- Closes the service opening in a robot's rear panel and lets the cooling air out.
- Datum: centre of the opening, on the panel's outer face; x across, y up.
- Panel: 1.2 mm steel, opening 180 × 73, M3 nuts behind it at (±90, ±37). In each corner of the opening the panel keeps an ear of 5 mm radius round the nut.
- A fan pan, open at its corners to clear the ears, is tack welded to the hatch's back and passes through the opening. It is 174.6 × 68.1 inside and 12 deep, and two 60 mm fans blow into it.
- Fingers must not reach the fans.
- The panel's upper edge is at y 57.5.
- Indoors, wiped with a damp cloth; 300 pieces a year.

A flat cover with a vent needs many equal holes. A turret punch makes these quickly with one round tool and cuts the outline in the same clamping, so the hatch is punched from 1.2 mm DC01.

At 190 × 85 it laps the opening by 5 mm at the sides and 6 mm above and below. Four 3.4 mm holes match the nuts.

The vent has 35 × 5 holes of 3 mm, small enough to keep fingers out. Their pitch of 5 leaves webs of 2 mm, wider than the sheet is thick. The field lies 22 below the centre and reaches x ±86.5 and y −33.5, just inside the pan's walls, so all holes carry air. They open 175 × 7.07 = 1,240 mm².

It is powder coated once the pan is tacked on, so the weld marks are covered too.

CAD program (CadQuery, mm):

```python
"""Hatch."""

import cadquery as cq

CLEAR = {3: 3.4, 4: 4.5, 5: 5.5, 6: 6.6, 8: 9, 12: 13}  # clearance holes, ISO 273


def grid(x, y, about=(0, 0)):
    """Four places at plus and minus x and y."""
    return [(about[0] + i * x, about[1] + j * y) for i in (1, -1) for j in (1, -1)]


SKIN = 1.2  # thickness of the sheet
HATCH_SIZE = (190, 85)
HATCH_SCREWS = grid(90, 37)
VENT_D, VENT_PITCH, VENT_COUNT, VENT_DROP = 3, 5, (35, 5), 22

hatch = (
    cq.Workplane("XY")
    .rect(*HATCH_SIZE)
    .pushPoints(HATCH_SCREWS)
    .circle(CLEAR[3] / 2)
    .extrude(SKIN)
)

vents = (
    cq.Workplane("XY", origin=(0, -VENT_DROP, 0))
    .rarray(VENT_PITCH, VENT_PITCH, *VENT_COUNT)
    .circle(VENT_D / 2)
    .extrude(SKIN)
)

result = hatch.cut(vents)
```
